Please design the plate that closes the back of a tracked fire robot and carries its main switch. We build 30 robots a year.

Heights are from the ground, sideways sizes from the machine's middle. The hull's flat rear face ends at 575 mm. It has four M8 threads at 558 mm high, 200 and 360 mm to each side. The side covers leave 1,126 mm between them, and the panel should reach a height of about 810 mm. Below it the rear bumper juts out, with its top at 538 mm. Behind it on the left, 513 mm out, stands a water strainer 120 mm thick, whose body begins 30 mm ahead of the hull's rear face.

Two hose couplings, 122 mm at their widest, stick out at 650 mm high, 120 mm to each side. They are in place before the panel goes on.

On the right go a battery isolator with an M22 neck, at 490 mm out and 700 mm high, and two circuit breakers with M12 necks, at 490 and 530 mm out and 620 mm high. The space behind needs air. Expect rain, spray and knocks from hose couplings.

One sheet does the whole job: 2 mm S235, laser cut with all its openings, folded once and painted. It is 1,110 mm wide, which leaves 8 mm to each side cover. Its lower edge, at 542 mm, clears the bumper by 4 mm, and its fold clears the strainer by 5 mm.

The panel is held only along its lower edge, by four screws in 9 mm holes. Its free top edge is therefore folded forward by 25 mm, which stiffens it against a push or a turn of the isolator key.

The coupling holes are 132 mm, so the panel slides over the 122 mm couplings with 5 mm all round and comes off without opening the water system. The isolator has a 22.3 mm hole and the breakers 12.2 mm.

Eighteen slots of 110 × 10 mm, in three rows near the top, give about 190 cm² for air. They lie above the couplings and well clear of the switches.

CAD program (CadQuery, mm):

```python
"""Rear panel."""

import cadquery as cq

CLEAR = {3: 3.4, 5: 5.5, 6: 6.6, 8: 9, 10: 11, 12: 13.5, 16: 17.5}  # ISO 273, medium
HULL_REAR = -910
REAR_PANEL_T, REAR_PANEL_W, REAR_PANEL_SCREWS = 2, 1110, [(y, 558) for y in (-360, -200, 200, 360)]
REAR_PANEL = [(HULL_REAR + 25, 810), (HULL_REAR, 810, 2), (HULL_REAR, 542)]
MANIFOLD_AT = (-700, 650)
INLET_Y = 120
ISOLATOR = (-490, 700)
BREAKERS = [(-490, 620), (-530, 620)]

(lip, top), (rear, _, r), (_, bottom) = REAR_PANEL
t = REAR_PANEL_T

panel = (
    cq.Workplane("XZ")
    .moveTo(lip, top)
    .lineTo(rear + r, top)
    .tangentArcPoint((rear, top - r), relative=False)
    .lineTo(rear, bottom)
    .lineTo(rear - t, bottom)
    .lineTo(rear - t, top - r)
    .tangentArcPoint((rear + r, top + t), relative=False)
    .lineTo(lip, top + t)
    .close()
    .extrude(REAR_PANEL_W / 2, both=True)
)

openings = (
    cq.Workplane("YZ", origin=(HULL_REAR, 0, 0))
    .pushPoints([(y, MANIFOLD_AT[1]) for y in (-INLET_Y, INLET_Y)])
    .circle(132 / 2)
    .pushPoints(REAR_PANEL_SCREWS)
    .circle(CLEAR[8] / 2)
    .pushPoints([ISOLATOR])
    .circle(22.3 / 2)
    .pushPoints(BREAKERS)
    .circle(12.2 / 2)
    .extrude(-REAR_PANEL_T)
)
louvres = (
    cq.Workplane("YZ", origin=(HULL_REAR, 0, 760))
    .rarray(130, 22, 6, 3)
    .slot2D(110, 10)
    .extrude(-REAR_PANEL_T)
)

result = panel.cut(openings).cut(louvres)
```
